Owners lift the brush roller out of this robot vacuum to pull off hair. The idle end of the roller turns in a small ball bearing, which needs a carrier that comes out with it and drops back without tools.

Distances run outward along the roller's axis, from the bearing's inward face.

- Bearing: 3 x 7 x 3 mm. The roller's 3 mm pin ends at 3.2 mm.
- Housing wall: from 4.9 to 6.9 mm at the roof of its slot, and from 5.0 to 6.8 mm at the slot's foot. The slot is open below, 12.5 mm wide at its foot and 12.25 mm at its roof, which is 6.1 mm above the axis.
- The removable floor guard closes the slot 6.1 mm below the axis, and has an end stop at 7.2 mm.
- Load: up to 7 N across the axis when the roller jams. The carrier must not turn.
- Dust and hair are always present.
- Yearly need: 100,000.

A square carrier cannot turn in a straight slot and slides in from below, so the block is 12 x 12 mm with 2 mm corners at its inward face. A draft of 0.6 degrees narrows it to 11.86 mm at the far end. In the slot it has 0.2 to 0.3 mm of room at each side and about 0.15 mm above and below.

It is 6.9 mm long. That takes it through the housing wall and leaves about 0.3 mm before the end stop.

The load is light: 7 N over a 7 x 3 mm seat is 0.33 MPa, so moulded ABS will do. The seat is 6.96 mm wide and 3 mm deep, a light press for the bearing, with a lead-in and about 2.5 mm of wall round it.

Behind the seat a 5.4 mm relief goes on to 3.6 mm. It keeps the inner ring free and clears the pin's end by 0.4 mm. The far end is closed, which keeps hair out of the bearing from that side.

The part in FreeCAD (millimetres):

```python
"""Bearing block. Seat of a 683 ball bearing."""

import math
import FreeCAD as App
import Part
from FreeCAD import Vector

DRAFT = 0.6
BLOCK = 12.0


def centred(length, width, r, z):
    """A wire of a rounded rectangle at height z."""
    x, y = length / 2, width / 2
    k = r * (1 - math.sqrt(0.5))
    return Part.Wire([
        Part.LineSegment(Vector(-x + r, -y, z), Vector(x - r, -y, z)).toShape(),
        Part.Arc(Vector(x - r, -y, z), Vector(x - k, -y + k, z), Vector(x, -y + r, z)).toShape(),
        Part.LineSegment(Vector(x, -y + r, z), Vector(x, y - r, z)).toShape(),
        Part.Arc(Vector(x, y - r, z), Vector(x - k, y - k, z), Vector(x - r, y, z)).toShape(),
        Part.LineSegment(Vector(x - r, y, z), Vector(-x + r, y, z)).toShape(),
        Part.Arc(Vector(-x + r, y, z), Vector(-x + k, y - k, z), Vector(-x, y - r, z)).toShape(),
        Part.LineSegment(Vector(-x, y - r, z), Vector(-x, -y + r, z)).toShape(),
        Part.Arc(Vector(-x, -y + r, z), Vector(-x + k, -y + k, z), Vector(-x + r, -y, z)).toShape(),
    ])


def boss(length, width, r, z0, z1, angle=DRAFT):
    """A solid that has the full outline at z0 and narrows by the draft angle toward z1."""
    inset = abs(z1 - z0) * math.tan(math.radians(angle))
    bottom = centred(length, width, r, z0)
    top = centred(length - 2 * inset, width - 2 * inset, r - inset, z1)
    return Part.makeLoft([bottom, top], True, True)


def seat(d, depth, lead=0.3):
    """Straight bore with a lead-in."""
    bore = Part.makeCylinder(d / 2, depth)
    height = 1.2 * lead
    mouth = Part.makeCone(d / 2 + 0.3, d / 2 + 0.3 - height * 0.3 / lead, height)
    return bore.fuse(mouth)


block = boss(BLOCK, BLOCK, 2, 0, 6.9)
block = block.cut(seat(6.96, 3))
block = block.cut(Part.makeCylinder(5.4 / 2, 3.6))

result = block.removeSplitter()
Part.show(result)
```
